Four wires, at most two AWG22 and two AWG26, cross a robot's wrist joint along its axis and twist by a turn each way; this piece keeps them off the motor shaft, which spins round it at up to 3,030 rpm, and carries the encoder ring that reads the joint's angle. It is fixed in a 10 mm hole, 4 mm long, in the output flange, whose outer face is z = 0; the motor shaft's bore is 11.5 mm, a polymer bush of about 10.06 mm bore in it steadies the piece from z = 74.5 to 80.5, the ring with its 10 mm bore and M2 set screw sits from z = 81 to 86.5, and a fixed plate follows at z = 87.6. Only the ring's few grams load it, in dry air, and 9,000 are made a year.

Wires want the widest bore, and the motor shaft limits the outside. I take 9.96 mm outside and 8 mm inside, a wall of 0.98 mm, which leaves 0.77 mm to the spinning shaft. The load is only the ring, so that wall is enough, and 6061 keeps it light.

The tube is turned in one piece, 88 mm long. A head 16 mm across and 1.5 mm thick lies on the flange's outer face. It sets the length, squares the tube and gives the adhesive a second surface, since the hole is only 4 mm long. The other end finishes at z = 86.5, level with the ring's collar and 1.1 mm short of the plate.

The bush rubs at π × 0.010 × 3,030 / 60 = 1.6 m/s, so the surface is hard-anodised. The bore is chamfered 0.8 mm at the head and 0.4 mm at the far end, where the wires bend.

CAD program (FreeCAD, mm):

```python
"""Small hollow axle. z points the same way as in the brief, but starts at the joint's origin: the flange's outer face lies at z = -54 here."""

import FreeCAD as App
import Part
from FreeCAD import Vector


class Small:
    out = -53  # lip of the next link
    # Keyhole coupling
    sink = 1
    # Motor and shaft
    axle, axle_bore = 10, 8
    # Brake, encoders and board
    post_z, riser = 7, 10


BOARD_T = 1.6
RING_HIGH = 5.5
READER_HIGH = 8.4

j = Small
j.face = j.out - j.sink  # the output flange sinks into the next link's port
j.board_z = j.post_z + j.riser
j.board_top = j.board_z + BOARD_T
j.magnet_z = j.board_top + READER_HIGH


def outline(*corners):
    """A closed face in the XZ plane through corners (x, z) or (x, z, chamfer)."""
    spots = [Vector(c[0], 0, c[1]) for c in corners]
    points = []
    for i, corner in enumerate(corners):
        spot = spots[i]
        if len(corner) == 3:
            before = (spots[i - 1] - spot).normalize()
            after = (spots[(i + 1) % len(spots)] - spot).normalize()
            points += [spot + before * corner[2], spot + after * corner[2]]
        else:
            points.append(spot)
    return Part.Face(Part.makePolygon(points + points[:1]))


def turned(section):
    """Revolves a section (radius, z) about z."""
    return section.revolve(Vector(0, 0, 0), Vector(0, 0, 1), 360)


def axle_section(j):
    r, top = j.axle / 2 - 0.02, j.magnet_z + RING_HIGH
    return outline((j.axle_bore / 2, j.face - 1.5, 0.8), (r + 3, j.face - 1.5, 0.3), (r + 3, j.face), (r, j.face), (r, top, 0.3), (j.axle_bore / 2, top, 0.4))


axle = turned(axle_section(j))

result = axle
Part.show(result)
```
